All the control gear of a press station, about 7 kg, goes on one plate that is wired on the bench and then put into the cabinet from the rear. The space is 600 wide and 578 high, and cables need a way up at both sides.

Positions are from the cabinet's centre, seen from the gear side. The plate fixes to four welded tabs with M5 threads at (±240, 272) and (±240, -270.5), which may be slightly off. The gear needs M4 threads at (±210, 220), (±210, 115), (±210, 20), (-210, -75), (110, -75), (165, -229), (225, -71), (-216.5, -245) and (-63.5, -245). Nobody can reach behind the plate once it's in. Metal rails on it should make electrical contact. Dry indoor air; 20 a year.

Galvanised DX51D sheet, 2 mm thick, resists dry indoor air without paint, so rails touch conductive metal. It is laser-cut and folded, with nothing to coat afterwards.

The plate is 540 x 566 mm. That leaves 30 mm at each side for the cables and about 6 mm above and below. Both upright edges are folded back 20 mm, away from the gear, which stiffens the plate over its height and keeps the front flat for rails and ducts.

Two millimetres is too thin for a good M4 thread, and a loose nut couldn't be held from behind. The twelve gear positions therefore get Ø5.4 holes for press-in clinch nuts. The four tab holes are Ø6.5 for M5, so they take up the welding scatter.

CAD program (CadQuery, mm):

```python
"""Backplate. Its front is z = 0 and the gear stands on the -z side, so x runs against the positions seen from the gear side; y is up."""

import cadquery as cq

FRAME_Z, FRAME_H = 120, 680
TUBE = 50
SKIN, HEAVY_SKIN = 1.5, 2
PANEL_RIM = 20
TAB = 36
TAB_PLAY_HOLE = 6.5
BACKPLATE_W, BACKPLATE_H, BACKPLATE_TABS = 540, 566, 240
DIN_L = 460
ROW_1 = 680
ROW_2 = 480
DUCT_1 = 575
DUCT_2 = 385
SHORT_DUCT_L, GEAR_BOLT_IN = 360, 20
DRIVE_X = 195
DRIVE_Z = 310
DRIVE_H = 170
RESISTOR_X, RESISTOR_Z, RESISTOR_L = -140, 215, 165  # 130 under the nearest duct
SIDES = (-1, 1)
FRAME_MID, TABLE_Z = FRAME_Z + FRAME_H / 2, FRAME_Z + FRAME_H
FLOOR_Z = FRAME_Z + TUBE
SHORT_DUCT_X = (SHORT_DUCT_L - DIN_L) / 2
BACKPLATE_ROWS = (FLOOR_Z + SKIN + TAB / 2, TABLE_Z - TUBE - TAB / 2)
CLINCH_HOLE = 5.4  # for an M4 self-clinching nut


def on_backplate(points):
    return [(-x, z - FRAME_MID) for x, z in points]


DIN_BOLTS = [(s * (DIN_L / 2 - GEAR_BOLT_IN), z) for z in (ROW_1, ROW_2) for s in SIDES]
DUCT_BOLTS = [(x + s * (length / 2 - GEAR_BOLT_IN), z) for x, z, length in ((0, DUCT_1, DIN_L), (SHORT_DUCT_X, DUCT_2, SHORT_DUCT_L)) for s in SIDES]
DRIVE_BOLTS = [(DRIVE_X + s * 30, DRIVE_Z + s * (DRIVE_H / 2 - 6)) for s in SIDES]
RESISTOR_BOLTS = [(RESISTOR_X + s * (RESISTOR_L / 2 - 6), RESISTOR_Z) for s in SIDES]
BACKPLATE_FIXINGS = on_backplate([(s * BACKPLATE_TABS, z) for s in SIDES for z in BACKPLATE_ROWS])
GEAR_NUT_HOLES = on_backplate(DIN_BOLTS + DUCT_BOLTS + DRIVE_BOLTS + RESISTOR_BOLTS)

t = HEAVY_SKIN
inside = (
    cq.Workplane("XY", origin=(0, 0, t))
    .box(BACKPLATE_W - 2 * t, BACKPLATE_H, PANEL_RIM, centered=(True, True, False))
    .edges("|Y and <Z")
    .fillet(t)
)
plate = (
    cq.Workplane("XY")
    .box(BACKPLATE_W, BACKPLATE_H, PANEL_RIM, centered=(True, True, False))
    .edges("|Y and <Z")
    .fillet(2 * t)
    .cut(inside)
    .cut(cq.Workplane("XY").pushPoints(BACKPLATE_FIXINGS).circle(TAB_PLAY_HOLE / 2).extrude(t + 1))
    .cut(cq.Workplane("XY").pushPoints(GEAR_NUT_HOLES).circle(CLINCH_HOLE / 2).extrude(t + 1))
)

result = plate
```
